Two angular contact bearings, 12 × 28 mm, sit in an aluminium block and stand 0.4 mm out of it. Your part clamps them in.

It may press on the outer rings only, between 22 and 28 mm in diameter. A lock nut, 17.3 mm over its corners, turns with the shaft in the middle. The block has two M4 threads, 11 mm deep, 22 mm to either side of the shaft's axis. The screws are 16 mm long. Its rear face is 112 mm wide and reaches 27 mm below and 21 mm above the axis.

The ball screw pushes or pulls with up to 1,080 N, and the clamp should hold at least three times that. Dry indoor use; 120 a year.

A flat plate with one bore and two holes is enough, laser cut from S235. The 23 mm bore clears the lock nut and leaves the outer ring a contact from 23 to 28 mm. The outline is 58 × 36 mm, inside the block's face.

At 1.5 N m each M4 screw pulls with 1.5 / (0.2 × 0.004) = 1,875 N. Together they give 3.75 kN, 3.5 times the thrust. With 6 mm of plate and the 0.4 mm gap, 9.6 mm of a 16 mm screw enters the thread.

Bending is the weak spot. At mid-bore only 13 × 6 mm of steel is left. If the ring pushed back evenly, 1,875 N × 13.9 mm would give about 330 N/mm², above the 235 of yield. The plate gives a little, and the load moves to the ring's sides near the screws; there the lever is 9 mm and the stress about 220. The screws are tightened evenly, and never beyond 1.5 N m.

The part in build123d (millimetres):

```python
"""Bearing retainer. It bears on the outer rings alone; its two screws are tightened evenly to 1.5 N m, with thread locker."""

from build123d import *

CLEAR = {3: 3.4, 4: 4.5, 5: 5.5, 6: 6.6, 8: 9, 10: 11, 12: 13.5}
RETAINER_HOLES = 44
RETAINER_T = 6
ORIGIN = Location()
CUT = Mode.SUBTRACT


def grid_of(w, h, at=ORIGIN):
    return [at * Pos(x, y, 0) for x in sorted({-w / 2, w / 2}) for y in sorted({-h / 2, h / 2})]


def raised(places, z):
    return [p * Pos(0, 0, z) for p in places]


def rod(d, z0, z1, at=ORIGIN, mode=Mode.ADD):
    """A cylinder along z of one place, or of each of a list."""
    with Locations(*raised(at if isinstance(at, list) else [at], (z0 + z1) / 2)):
        Cylinder(d / 2, abs(z1 - z0), mode=mode)


def slab(w, h, r, z0, z1, at=ORIGIN, mode=Mode.ADD):
    """A rectangle with round corners, extruded."""
    with BuildSketch(Plane(at).offset(min(z0, z1))) as outline:
        RectangleRounded(w, h, r)
    extrude(outline.sketch, abs(z1 - z0), mode=mode)


with BuildPart() as retainer:
    slab(RETAINER_HOLES + 14, 36, 6, 0, RETAINER_T)
    rod(23, 0, RETAINER_T, mode=CUT)
    rod(CLEAR[4], 0, RETAINER_T, grid_of(RETAINER_HOLES, 0), CUT)

result = retainer.part
```
